- Bonds the front and rear frame plates of a transformer across one yoke of its core.
- It must pass round the yoke's outer edge; through the window it would form a shorted turn.
- Datum: the yoke's outer edge. The yoke is 42 mm thick and 30 mm high. A core bolt crosses it 15 mm from the edge, in a 7.5 mm insulating sleeve. An insulating bush under the bolt's head keeps it from closing a turn with the plates and the strap.
- The frame plates are clamped on both faces by that bolt. The smallest covers 10 mm all round the bolt's axis.
- Away from the strap, the plates should still be drawn down onto the core.
- At least 1.5 mm² of copper across the yoke.
- One of the two is soldered to the sheets' edges.
- 4,000 a year.

Whatever lies under the frame plates holds them off the core, so the strap has to be thin and get its section from width. Copper foil of 0.1 x 20 mm has 2 mm² across the yoke, against 1.5 required. The bolts can pull the plates down past 0.1 mm.

The foil is folded twice into a U with 42 mm between its legs, and lies flat across the yoke's outer edge. Each leg is 25 mm long and so ends 10 mm beyond the bolt's axis. With 10 mm to either side as well, the smallest plate covers the leg's full width round the bolt.

An 8 mm hole in each leg, 15 mm from the edge, clears the sleeve. The bolt that clamps the frame thus holds the strap too.

A small die pierces the foil and cuts it from the roll. Tinning keeps the contact faces sound and takes the solder.

The part in CadQuery (millimetres):

```python
"""Earth strap. Its back lies across the yoke's edge on z = 0, and a core bolt clamps its legs under the frame."""

import cadquery as cq

LIMB = 30
CORE_HOLE = 8
STACK = 42
STRAP_T, STRAP_W, STRAP_H = 0.1, 20, 25  # earth strap of copper foil
FRAME_Y = STACK / 2 + STRAP_T  # inner faces of the frame plates; beside the foil the bolts draw them onto the core

inside = (
    cq.Workplane("XY", origin=(0, 0, -STRAP_H))
    .box(STRAP_W, STACK, STRAP_H, centered=(True, True, False))
    .edges("|X and >Z")
    .fillet(STRAP_T)
)
bolt_hole = (
    cq.Workplane("XZ")
    .center(0, -LIMB / 2)
    .circle(CORE_HOLE / 2)
    .extrude(STACK, both=True)
)

strap = (
    cq.Workplane("XY", origin=(0, 0, -STRAP_H))
    .box(STRAP_W, 2 * FRAME_Y, STRAP_H + STRAP_T, centered=(True, True, False))
    .edges("|X and >Z")
    .fillet(2 * STRAP_T)
    .cut(inside)
    .cut(bolt_hole)
)

result = strap
```
